Fingers must not reach the drive belts of a film-stretching unit from below. Its rollers hang from an 8 mm steel top plate and slide in from behind through slots 22 mm wide, which run from each roller's axis to the plate's rear edge, 60 mm behind that axis. A bearing unit on top of the plate hides the first 30 mm of the slot; this part closes the rest, also on top. It should withstand a 50 N push from a finger and come off when a roller is changed. With two rollers in each of 500 machines, the need is 1,000 a year.

A flat plate does this, screwed down across the slot. It is laser-cut from 1.5 mm S235 and zinc plated, with no bend.

Along the slot it measures 26 mm of the 30 available. That leaves 3 to 5 mm to the bearing unit and 1 mm to the plate's edge, too little for a finger. Across the slot it is 48 mm long, so it rests on 13 mm of plate at each side.

Two 4.5 mm holes for M4 screws stand 36 mm apart, 7 mm outside the slot's edges, where the 8 mm plate has metal for the threads. A 50 N push midway between them gives 50 x 36 / 4 = 450 N mm on 9.75 mm³, or 46 MPa, so thicker sheet would gain nothing. The corners are rounded 3 mm for the hand that changes the roller.

The model, in build123d:

```python
"""Slot cover."""

from build123d import *

BOTH = (-1, 1)  # left, right
CLEAR = {3: 3.4, 4: 4.5, 5: 5.5, 6: 6.6, 8: 9, 10: 11, 12: 13.5}  # clearance holes; a tapped hole is drawn at its thread's size
UP = (0, 0, 1)
BASE = (Align.CENTER, Align.CENTER, Align.MIN)
CUT = Mode.SUBTRACT


def facing(point, way, x_dir=None):
    """The place at a point whose z axis points that way."""
    return Plane(point, x_dir=x_dir, z_dir=way).location


def bosses(diameter, points, way, length, mode=Mode.ADD):
    """Feature: a cylinder from each point, that way."""
    with Locations(*[facing(point, way) for point in points]):
        Cylinder(diameter / 2, length, align=BASE, mode=mode)


def holes(diameter, points, way, depth):
    """Feature: a hole from each point, that way."""
    bosses(diameter, points, way, depth, CUT)


SKIN = 1.5
SLOT_COVER = (26, 48)
SLOT_COVER_SCREWS = 36

with BuildPart() as cover:
    with BuildSketch():
        RectangleRounded(*SLOT_COVER, 3)
    extrude(amount=SKIN)
    holes(CLEAR[4], [(0, way * SLOT_COVER_SCREWS / 2, 0) for way in BOTH], UP, SKIN)

result = cover.part
```
